Job: pass the towing force of a low tug from its coupling pin into the frame. The pin unit hangs under this piece and must come off downward.

All positions are from the pin's axis and from the floor, in mm.

- Frame rails: vertical inner faces 142 to each side, from z 181 to 211, mild steel.
- Pin unit: flat top face at z 197, with M8 threads at (±40, ±40). A round flange, 82 across, stands 10 above that face.
- Deck: underside at z 211, with 17 mm holes above the four threads.
- Load: 2,600 N forward or back, acting on the pin at z 255, when a standing cart is caught.
- Dry halls; 120 a year.

The force acts well above the piece, so its main load is twist. With a 6 mm plate lying on the pin unit, the lever is 255 − 200 = 55 mm and the moment 143 N m, half of it going to each rail.

The plate is laser-cut from S235 and welded to the rails along 80 mm on each side. Outside the screws it is narrowest there, and 71.5 N m gives about 78 MPa of shear, against some 135 MPa at yield. Towards the middle it widens to 112 mm, to keep material round the screw holes.

An 83 mm hole lets the pin unit's flange come up from below with 0.5 mm of play all round. Four 9 mm holes take the M8 screws from above, where the deck's holes give access. The wide corners have a radius of 20 mm.

The part in CadQuery (millimetres):

```python
"""Pin plate. Takes the towing force from the pin's guide into the rails.
Origin on the pin's axis, in the plate's underside, 197 above the floor."""

import cadquery as cq

CLEAR = {3: 3.4, 4: 4.5, 5: 5.5, 6: 6.6, 8: 9, 10: 11, 12: 13.5}
RAIL = 30
RAIL_Y = 157
RAIL_IN = RAIL_Y - RAIL / 2
PIN_BOLTS = [(x, y) for x in (-40, 40) for y in (-40, 40)]
PIN_FLANGE = 82
PIN_PLATE_T = 6
PIN_PLATE_L = 112


def mirrored(half):
    """Corners with v > 0, completed by their mirror images."""
    return half + [(u, -v) for u, v in reversed(half)]


waist = 40
plate = (
    cq.Workplane("XY")
    .polyline(mirrored([(-PIN_PLATE_L / 2, 60), (-waist, RAIL_IN), (waist, RAIL_IN), (PIN_PLATE_L / 2, 60)]))
    .close()
    .extrude(PIN_PLATE_T)
    .edges("|Z and (<X or >X)")
    .fillet(20)
    .faces(">Z")
    .workplane(origin=(0, 0, PIN_PLATE_T))
    .hole(PIN_FLANGE + 1)
    .faces(">Z")
    .workplane(origin=(0, 0, PIN_PLATE_T))
    .pushPoints(PIN_BOLTS)
    .hole(CLEAR[8])
)

result = plate
```
